In a micro servo's gear train, this pinion takes the motor's first reduction and passes it on. It spins at up to 22,500 rpm, greased, on a fixed 0.8 mm hardened pin.

Heights run up from the lower thrust pad, z = 0; the upper thrust face is at z 2.95 mm. The pinion drives a 42-tooth wheel of module 0.15, 20 degrees, shifted -0.4, at 4.07 mm centres, between z 0.1 and 0.6 mm, with a ratio of 3.5. It carries its own wheel from z 0.95 to 1.45 mm, which goes on from above. That wheel's bore is a 12-tooth form of the same module, 1.80 mm over the tips. Another wheel, 6.56 mm across, turns between z 1.8 and 2.5 mm, also centred 4.07 mm away.

Torque at stall is 0.45 mN m. Yearly need: 200,000.

Speed matters more than strength here: at stall the tooth force is only 0.45 / 0.9 = 0.5 N. Twelve teeth give the ratio, shifted +0.4 to match the driven wheel. The part is cut from drawn C360 brass pinion wire.

It is 2.75 mm long in all, which leaves 0.1 mm of float at each end. The lowest 0.85 mm keeps full teeth for the driven wheel. The next 0.5 mm is turned to 1.83 mm over the tips; through these stub teeth the carried wheel drives the pinion, and a 0.03 mm press centres the wheel against the shoulder.

The top 1.4 mm is a plain neck. The large wheel's tips come within 0.79 mm of this axis, so full teeth of 1.11 mm radius would clash. A 1.35 mm neck passes with about 0.12 mm to spare. The bore is reamed to 0.83 mm once the wheel is on, since the press closes it.

The part in CadQuery (millimetres):

```python
"""First pinion, drawn upside down: z = 0 is the carried wheel's upper face, at 1.45 mm in the brief, and z runs down toward the driven wheel."""

from math import acos, cos, pi, radians, sin, tan
import cadquery as cq

MODULE, PRESSURE_ANGLE, SHIFT, THINNING = 0.15, 20, 0.4, 0.01
PINION_ADDENDUM, WHEEL_ADDENDUM, PINION_DEDENDUM, WHEEL_DEDENDUM = 1, 1.25, 1.35, 1.25  # in modules
PINION_TEETH = 12
WHEEL_FACE = {1: 0.5, 2: 0.5, 3: 0.5, 4: 0.7}
TOOTHED = {1: 1.35, 2: 1.6, 3: 1.8, 4: 2.9}  # each pinion's length with its stub
NECK_D, NECK = {1: 1.35, 2: 1.45, 4: 1.45}, {1: 1.4, 2: 0.1, 3: 0, 4: 1.7}  # plain ends; that of pinion 1, this part, passes the 6.56 mm wheel
PINION_BORE = {1: 0.83, 2: 0.83, 3: 1.03, 4: 0.83}  # reamed 0.03 over what each pinion turns on, here the 0.8 pin
STUB_D = 1.8
PRESS = 0.03
BREAK = 0.05


def polar(r, angle):
    return r * cos(angle), r * sin(angle)


def tip_diameter(teeth):
    return MODULE * (teeth + 2 * (PINION_ADDENDUM + SHIFT if teeth == PINION_TEETH else WHEEL_ADDENDUM - SHIFT))


def gear_plan(teeth, z):
    """Involute teeth with round roots, the first one on +x. Pinions are shifted out and wheels in by the same amount."""
    shift, dedendum = (SHIFT, PINION_DEDENDUM) if teeth == PINION_TEETH else (-SHIFT, WHEEL_DEDENDUM)
    pitch, tip, angle = MODULE * teeth / 2, tip_diameter(teeth) / 2, radians(PRESSURE_ANGLE)
    base, root = pitch * cos(angle), pitch + MODULE * (shift - dedendum)
    foot = max(base, root + 0.38 * MODULE)
    low = min(foot, root + MODULE / 2)

    def half(r):
        roll = acos(min(1, base / r))
        return (MODULE * (pi / 2 + 2 * shift * tan(angle)) - THINNING) / (2 * pitch) + tan(angle) - angle - tan(roll) + roll

    middle = foot + 0.45 * (tip - foot)
    plan = cq.Workplane("XY", origin=(0, 0, z)).moveTo(*polar(foot, -half(foot)))
    for k in range(teeth):
        here, beyond = 2 * pi * k / teeth, 2 * pi * (k + 1) / teeth
        gap = (here + half(foot), (here + beyond) / 2, beyond - half(foot))
        plan = (
            plan.threePointArc(polar(middle, here - half(middle)), polar(tip, here - half(tip)))
            .threePointArc(polar(tip, here), polar(tip, here + half(tip)))
            .threePointArc(polar(middle, here + half(middle)), polar(foot, gap[0]))
        )
        if foot > low:
            plan = plan.lineTo(*polar(low, gap[0]))
        plan = plan.threePointArc(polar(root, gap[1]), polar(low, gap[2]))
        if foot > low:
            plan = plan.lineTo(*polar(foot, gap[2]))
    return plan.close()


def turned(profile):
    """A solid of revolution about z from (diameter, z) corners."""
    return (
        cq.Workplane("XZ")
        .polyline([(0, profile[0][1]), *[(d / 2, z) for d, z in profile], (0, profile[-1][1])])
        .close()
        .revolve(360, (0, 0, 0), (0, 1, 0))
    )


def pinion_profile(n):
    """From z = 0 up: the stub that the wheel is pressed on, the shoulder, the teeth. Pinion 1 has its neck before the stub, 2 and 4 after the teeth."""
    stub, clear = STUB_D + PRESS, tip_diameter(PINION_TEETH) + 0.2
    toothed = [(stub - 3 * BREAK, 0), (stub, 2 * BREAK), (stub, WHEEL_FACE[n]), (clear, WHEEL_FACE[n]), (clear, TOOTHED[n])]
    if n == 1:
        return [(NECK_D[n], -NECK[n]), (NECK_D[n], 0), *toothed]
    return toothed + ([(NECK_D[n], TOOTHED[n]), (NECK_D[n], TOOTHED[n] + NECK[n])] if NECK[n] else [])


n = 1

result = (
    gear_plan(PINION_TEETH, -NECK[n])
    .extrude(TOOTHED[n] + NECK[n])
    .intersect(turned(pinion_profile(n)))
    .faces(">Z")
    .workplane(origin=(0, 0, 0))
    .hole(PINION_BORE[n])
)
```
